This piece holds a loose roll of paper tape while it unwinds. Rolls are 25 to 80 mm wide and up to 200 mm across, with no spindle, and they shrink as they're used. Take y = 0 under the roll's centre and z from the bench.

Below is a floor with its top at z = 17.75. Above is a lid whose inside is at z = 234.7. A gear comes within y = -116 in front, and the back wall is at y = 118.

The side plates' inner faces are 155 mm apart, with 4.5 mm holes at y = ±79.1, z = 56.8. The left plate has one more, for an M4 screw, at y = -104, z = 86.2.

Two upright guide plates, 1 mm thick, must stand in it at gaps of 33 to 83 mm in steps of 10, and lift out by hand. Their lower tabs are 33 mm long.

Load: a 1.9 kg roll plus a 100 N push. 2,000 a year.

With no spindle, the shape itself has to centre the roll. I fold a shallow V from 1 mm steel, with sides at 25 degrees, so a roll of any diameter settles in the middle. Steeper walls at each end lean out to 210 mm apart and keep a full roll in place.

Height is tight. The V's point sits about 2 mm above the floor, which puts the top of a 200 mm roll at 231 mm, about 4 mm under the lid.

Each of the four faces has two rows of six slots, 36 mm long and 1.4 mm wide. The 1 mm guides drop in and lift out without tools.

The sheet is 144 mm wide. Four short ears with tapered tongues bridge the gap to the side plates and enter their holes. A lug on the front wall takes the screw on the left, so the basket stays put before the right plate goes on. It is laser cut, folded and powder coated.

CAD program (FreeCAD, mm):

```python
"""Basket."""

import math

import FreeCAD as App
import Part
from FreeCAD import Vector

THIN = 1
SIDE = 2.5
HALF = 77.5
OUT = HALF + SIDE
TONGUE_W = 3.8
WELL, WELL_HALF = [Vector(0, 0, 20), Vector(0, 86, 60), Vector(0, 105, 118)], 72  # half of the basket
WELL_TONGUE, WELL_LUG = WELL[0] + (WELL[1] - WELL[0]) * 0.92, 9
WELL_FRONT = App.Placement(
    Vector(0, -(WELL[1] + WELL[2]).y / 2, (WELL[1] + WELL[2]).z / 2),
    App.Rotation(Vector(0, 1, 0), Vector(0, (WELL[1] - WELL[2]).y, (WELL[2] - WELL[1]).z)),
)
SLOT_X = [17 + 5 * k for k in range(6)]  # roll guides for tape of 30 to 80


def bent(normal, t, *points):
    """The section of a sheet that is folded along this middle line; the inside radius is t."""
    section, here = [], points[0]
    for line in (points, points[::-1]):  # up one side of the sheet and back along the other
        legs = [(b - a).normalize() for a, b in zip(line, line[1:])]
        sides = [normal.cross(leg) * (t / 2) for leg in legs]
        start, end = line[0] + sides[0], line[-1] + sides[-1]
        section.append(Part.LineSegment(here, start))
        here = start
        for k, corner in enumerate(line[1:-1]):
            angle = legs[k].getAngle(legs[k + 1])
            reach = 1.5 * t * math.tan(angle / 2)
            a = corner - legs[k] * reach + sides[k]
            b = corner + legs[k + 1] * reach + sides[k + 1]
            rise = (b - a).Length / 2 * math.tan(angle / 4)
            middle = (a + b) * 0.5 + (legs[k] - legs[k + 1]).normalize() * rise
            section += [Part.LineSegment(here, a), Part.Arc(a, middle, b)]
            here = b
        section.append(Part.LineSegment(here, end))
        here = end
    section.append(Part.LineSegment(here, points[0]))
    return Part.Face(Part.Wire([s.toShape() for s in section]))


basket = (
    bent(Vector(1, 0, 0), THIN, *[Vector(0, -p.y, p.z) for p in WELL[:0:-1]], *WELL)
    .translated(Vector(-WELL_HALF, 0, 0))
    .extrude(Vector(2 * WELL_HALF, 0, 0))
)

faces = [
    App.Placement((a + b) * 0.5, App.Rotation(Vector(0, 1, 0), b - a))
    for a, b in zip(WELL, WELL[1:])
]
for face in faces:
    slots = Part.makeCompound([
        Part.makeBox(THIN + 0.4, 36, 2 * THIN, Vector(s * x - (THIN + 0.4) / 2, -36 / 2, -THIN))
        for s in (-1, 1) for x in SLOT_X
    ])
    slots.Placement = face
    basket = basket.cut(slots).cut(slots.rotated(Vector(0, 0, 0), Vector(0, 0, 1), 180))

# each tongue runs through a side plate, and tapers to find its hole
w, tip, edge = TONGUE_W / 2, OUT + 0.7 - WELL_HALF, HALF - 0.2 - WELL_HALF
root = App.Placement(Vector(WELL_HALF, WELL_TONGUE.y, WELL_TONGUE.z), faces[0].Rotation)
outline = [
    root.multVec(Vector(x, y, -THIN / 2))
    for x, y in [
        (0, -25), (edge, -25), (edge, -w),
        (tip - 1.5, -w), (tip, 1.2 - w), (tip, w - 1.2), (tip - 1.5, w),
        (edge, w), (edge, 4.5), (0, 4.5),
    ]
]
tongue = Part.Face(Part.makePolygon(outline + outline[:1])).extrude(
    root.Rotation.multVec(Vector(0, 0, THIN))
)
tongues = [tongue, tongue.mirror(Vector(0, 0, 0), Vector(0, 1, 0))]
tongues += [t.mirror(Vector(0, 0, 0), Vector(1, 0, 0)) for t in tongues]

# screwed to the left plate
lug = bent(
    Vector(0, -1, 0),
    THIN,
    Vector(-WELL_HALF, -15, 0),
    Vector(THIN / 2 - HALF, -15, 0),
    Vector(THIN / 2 - HALF, -15, WELL_LUG + 7),
).extrude(Vector(0, 2 * 15, 0))
lug = lug.cut(Part.makeCylinder(4.5 / 2, HALF, Vector(-HALF, 0, WELL_LUG), Vector(1, 0, 0)))
lug.Placement = WELL_FRONT

result = basket.multiFuse(tongues + [lug]).removeSplitter()
Part.show(result)
```
